- This cross member of a twin-hull model boat takes the ground loads from a metal strut bolted under it.
- Datum: its own centre, on the boat's centre plane, at the underside; x forward, y to port.
- It spans two floats whose flat tops start at y = ±30.
- Flush rails, 4 mm thick, have inner faces at y = ±46 and rebates underneath, 2 mm high and 5.2 mm deep, cut to this part's width.
- The strut's foot is 34 mm long and lies flat from y = 0 to -21. It has 3.4 mm holes for M3 at x = ±10, y = -11.
- A solar panel lies 4 mm over the top face, on a rest of 14 x 6 mm glued at the centre. Nothing may touch the panel.
- Worst loads: 300 N upward near the centre when dropped; 30 N sideways, 90 mm below.
- Wet use; one per boat, 10 boats a year.

The drop decides this part. Taken as a simple beam on the floats, 300 N at mid-span gives 300 x 60 / 4 = 4,500 N·mm. With a width of 42 mm and the deck's thickness of 4 mm, that is 40 MPa. Dry spruce stands about 70 MPa along its grain and splits at a few across it, so the grain must run from float to float. Soaked spruce stands only about 40 MPa, which leaves nothing in hand for the drop. So the plank must be varnished before the strut goes on, inside the screw holes too, with only the glued faces left bare.

At the two screw holes the section is down to 35 mm, but the moment there is also smaller, and the stress is 30 MPa. The holes are plain 3.4 mm ones on the strut's own pattern. They have no countersinks, which would take wood from the loaded span; low screw heads fit in the 4 mm under the panel.

Each end has a tongue 2 mm thick and 5 mm long, with 3 mm corners, to go under the rails. One set-up on the router cuts and drills it all.

The model, in CadQuery:

```python
"""Strut plank."""

import cadquery as cq

DECK_W = 122
DECK_T = 4
RAIL_W = 15
RAIL_Y = DECK_W / 2 - RAIL_W  # inner face of a rail
LAP_L, LAP_T, LAP_R = 5, 2, 3  # half lap of each plank under the rails
STRUT_PLANK_W = 42
STRUT_SCREW_Y, STRUT_SCREW_PITCH = -11, 20
M3_CLEAR = 3.4
LOW = (True, True, False)


def plank(width):
    """A cross plank, grain along y, with a tongue under each rail."""
    return (
        cq.Workplane("XY")
        .box(width, 2 * (RAIL_Y + LAP_L), LAP_T, centered=LOW)
        .edges("|Z")
        .fillet(LAP_R)
        .union(cq.Workplane("XY").box(width, 2 * RAIL_Y, DECK_T, centered=LOW))
    )


board = (
    plank(STRUT_PLANK_W)
    .faces(">Z")
    .workplane(origin=(0, STRUT_SCREW_Y, DECK_T))
    .rarray(STRUT_SCREW_PITCH, 1, 2, 1)
    .hole(M3_CLEAR)
)

result = board
```
